At a rear corner of a driverless truck, a steel hood protects a safety scanner. The hood has a foot plate, a top plate and a curved front wall; this piece closes one side and stiffens it. Datum: the hood's nose, with y running into the truck.

- Foot and top plates are 167 mm apart, 103 mm to each side of the middle, and end at y 120.
- The wall, 3 mm thick, ends at the sides at about y 55.
- The scanner's axis is on the middle line at y 61. Its field must stay free to 80° on each side of straight back.
- Someone may lean or kick against the wall: take 1 kN, shared by both sides, at the top.

There are two per truck, so 120 a year.

The push on the wall has to reach the foot plate without bending the thin wall. A flat plate standing in the direction of the push does that best, so the side is a plain rectangle of 4 mm S235, laser-cut and welded to foot and top.

It is 167 mm high, the full gap, and 64 mm deep, from the wall's inner edge at y 56 to the rear of the plates. With 500 N at the top, bending at the foot is 500 × 167 / 2,730 mm³ = 31 MPa.

The front edge decides the scanner's view. It lies 5 mm ahead of the scanner's axis and 99 mm to the side, which is 87° from straight back. The plate therefore stays outside the 80° field and needs no window.

The piece has no holes or handed features, so one cut part fits both sides.

CAD program (build123d, mm):

```python
"""Guard side."""

import math
from functools import cache
from build123d import *

BELLY = 60
BASE_T = 20
FLOOR = BELLY + BASE_T
GUARD_R = 125
GUARD_T = 3
GUARD_HALF = 103
GUARD_TOP = 255
GUARD_PLATE_T = 4
GUARD_SWEEP = math.asin(GUARD_HALF / GUARD_R)
GUARD_DEEP, GUARD_H = 120, GUARD_TOP - FLOOR - 2 * GUARD_PLATE_T


def span(xs, ys, radius=0, mode=Mode.ADD):
    """A rectangle between two x and two y."""
    with Locations((sum(xs) / 2, sum(ys) / 2)):
        size = abs(xs[1] - xs[0]), abs(ys[1] - ys[0])
        return RectangleRounded(*size, radius, mode=mode) if radius else Rectangle(*size, mode=mode)


@cache
def make_guard_side():
    """Carries a knock on the wall down to the foot plate, behind the scanned field.

    Drawn lying flat: x runs into the truck from the hood's nose (the brief's y), and y runs up from the top of the foot plate.
    """
    with BuildPart() as plate:
        with BuildSketch():
            span((GUARD_R - (GUARD_R - GUARD_T) * math.cos(GUARD_SWEEP), GUARD_DEEP), (0, GUARD_H))
        extrude(amount=GUARD_PLATE_T)
    return plate.part


result = make_guard_side()
```
